- Job: the rigid link between the shoulder and elbow joints of a robot arm.
- Datum: the lower socket's mouth, z = 0. The upper socket's mouth faces it at z = 222.
- Both sockets: 114 mm bore, 12 mm deep, 126 mm outside, with a 1 mm O-ring in the floor's corner.
- Twelve M4 screws come radially inward through each socket wall, 6.5 mm inside its mouth, the first at 15° from x. A 4 mm pin comes in at the same depth, at +y below and −y above, to 52.2 mm from the axis.
- Load: 204 N m peak, as bending or as torsion.
- A cable bundle 5.5 mm across runs through the middle.
- A strap-on conduit clip 26 mm wide, bought to suit, sits at z = 147 and needs a round, parallel stretch.
- Indoors, 0 to 50 °C, IP54. Mass counts against the shoulder motor.
- 1,000 a year.

The link has to be light, hollow and closed, with two accurate ends. At 1,000 a year a metal die pays, so it is a gravity die casting in A356 with only the ends machined.

The body narrows from 126 mm at the shoulders to an 82 mm waist with a 4 mm wall. At 204 N m the waist sees 204,000 / 18,200 = 11 MPa in bending, so it can be slim. The waist runs parallel from z = 60 to 162, which gives the conduit clip its seat. Its 74 mm bore has no draft there, so a sand core forms it.

Each end is a 113.97 mm spigot, 11.5 mm long. It stops on its shoulder, 0.5 mm short of the socket's floor, and a chamfer at its tip squeezes the O-ring. The twelve threads run through the spigot's 8 mm wall into the hollow, past that ring, so for IP54 the screws go in with medium thread lock all round, which seals the threads as well. The 0.03 mm of play is small enough for the twelve screws to draw the socket's wall tight. The pin enters a slot with 0.4 mm of room each way along the axis, so only the shoulder sets the length.

CAD program (FreeCAD, mm):

```python
"""Upper arm."""

import FreeCAD as App
import Part
from FreeCAD import Vector

UPPER_ARM = 380
SOCKET_FIT = 0.03  # play of a spigot between links, where the radial screws close it and clamp
SNUG = 0.02
BREAK = 0.5  # lead-in chamfer, and the break of a cut edge on a cast skin
EDGE = 0.3  # break of a socket's lip, and of the shoulder that meets it
SEAL_CHAMFER = 1.35
BAND_T = 0.5
LIP = 1  # at the mouth of a socket; it keeps the trim band in its seat
SINK = 0.25  # radial screws and pins lie this far under the band
PIN_ANGLE, PIN_FLOAT = 90, 0.4  # of the clocking pin in a socket, and its room each way along the slot in the spigot
PRINT = 18  # length of a core print

X, Y, Z = Vector(1, 0, 0), Vector(0, 1, 0), Vector(0, 0, 1)


class Joint:
    """Sizes of a joint: large for J1 to J3, small for J4 to J6. z runs from the output to the cap, x along the branch."""

    def __init__(self, name):
        pick = lambda large, small: large if name == "Large" else small
        # Outside
        self.r = pick(63, 43)
        self.branch = pick(79, 55)  # mouth of the branch
        self.band = pick(12, 9)  # width of the trim band, depth of the socket under it
        # Socket and output flange
        self.spigot = pick(114, 76)
        self.m, self.n = pick(4, 3), pick(12, 8)  # thread of each ring of screws, and count of the radial ones
        self.pin_l = pick(10, 8)
        self.arm_bore = pick(98, 62)


LARGE = Joint("Large")
FLARE = [(0, 63), (8, 61.5), (18, 55), (28, 46.5), (42, 42), (60, 41)]  # upper arm: from each end, radius
ARM_WALL = 4
ARM_LENGTH = UPPER_ARM - 2 * LARGE.branch


def half_section(corners):
    points = [Vector(r, 0, z) for r, z in corners]
    return Part.Face(Part.makePolygon(points + points[:1]))


def radial(r, angle, z):
    """A place on a round wall, with z pointing outward."""
    return App.Placement(Vector(), App.Rotation(Z, angle)) * App.Placement(Vector(r, 0, z), App.Rotation(Y, 90))


def drill(places, d, depth):
    hole = Part.makeCylinder(d / 2, depth, Vector(), -Z)
    return [hole.transformed(place.toMatrix()) for place in places]


def break_rim(face, r, size):
    """Chamfers a cut face where it meets a round skin of that radius; the metal lies toward the face's z."""
    section = half_section([(r - size - 0.2, -0.2), (r + 1, -0.2), (r + 1, size + 1)])
    return section.revolve(Vector(), Z, 360).transformed(face.toMatrix())


def radial_screws(j, mouth):
    return [mouth * radial(j.r - BAND_T - SINK, 360 * (k + 0.5) / j.n, -(j.band + LIP) / 2) for k in range(j.n)]


def radial_pin(j, mouth):
    return mouth * radial(j.r - BAND_T - SINK, PIN_ANGLE, -(j.band + LIP) / 2)


def slot(place, wide, room, depth):
    """For a pin, which has so much room each way along the place's x."""
    r = (wide + SNUG) / 2
    outline = Part.Wire([
        Part.LineSegment(Vector(-room, -r, 0), Vector(room, -r, 0)).toShape(),
        Part.Arc(Vector(room, -r, 0), Vector(room + r, 0, 0), Vector(room, r, 0)).toShape(),
        Part.LineSegment(Vector(room, r, 0), Vector(-room, r, 0)).toShape(),
        Part.Arc(Vector(-room, r, 0), Vector(-room - r, 0, 0), Vector(-room, -r, 0)).toShape(),
    ])
    return Part.Face(outline).extrude(Vector(0, 0, -depth)).transformed(place.toMatrix())


def slot_depth(j):
    return j.pin_l + 0.3


def drill_spigot(j, mouth, bore):
    """Threads through a spigot that lies in that mouth, and the slot in which the pin clocks it; the stop alone places it along its axis."""
    threads = drill(radial_screws(j, mouth), j.m, j.r - bore / 2 + 1)
    return threads + [slot(radial_pin(j, mouth), j.m, PIN_FLOAT, slot_depth(j))]


ARM_MOUTHS = [App.Placement(), App.Placement(Vector(0, 0, ARM_LENGTH), App.Rotation(X, 180))]  # the sockets that the upper arm lies in


def spline(points):
    curve = Part.BSplineCurve()
    curve.interpolate(Points=points, InitialTangent=Z, FinalTangent=Z)
    return curve.toShape()


def arm_body(flare, ends):
    """A waisted body about z: the flare and then the ends (z, r), from each side."""
    lower = [Vector(r, 0, z) for z, r in flare]
    upper = [Vector(r, 0, ARM_LENGTH - z) for z, r in reversed(flare)]
    closing = Part.makePolygon([
        upper[-1],
        *[Vector(r, 0, ARM_LENGTH - z) for z, r in ends],
        *[Vector(r, 0, z) for z, r in reversed(ends)],
        lower[0],
    ])
    waist = Part.LineSegment(lower[-1], upper[0]).toShape()
    outline = Part.Wire([spline(lower), waist, spline(upper), *closing.Edges])
    return Part.Face(outline).revolve(Vector(), Z, 360)


def upper_arm_core():
    """Inside of the upper arm, with its prints."""
    bore, far = LARGE.arm_bore / 2, -LARGE.band - PRINT
    return arm_body([(4, bore), (12, bore - 0.8), (21, 44.6), (30, 40.3), (43, 37.7), (60, FLARE[-1][1] - ARM_WALL)], [(far, bore), (far, 0)])


def spigot_outline(j):
    """An arm's spigot from its shoulder to its tip, as (z, r)."""
    r, tip, lead = (j.spigot - SOCKET_FIT) / 2, BREAK - j.band, SEAL_CHAMFER - BREAK
    return [(0, r), (tip + lead, r), (tip, r - lead)]


arm = arm_body(FLARE, [*spigot_outline(LARGE), (BREAK - LARGE.band, 0)])
arm = arm.cut(upper_arm_core())
for mouth in ARM_MOUTHS:
    arm = arm.cut(break_rim(mouth, LARGE.r, EDGE))
    arm = arm.cut(drill_spigot(LARGE, mouth, LARGE.arm_bore))

result = arm
Part.show(result)
```
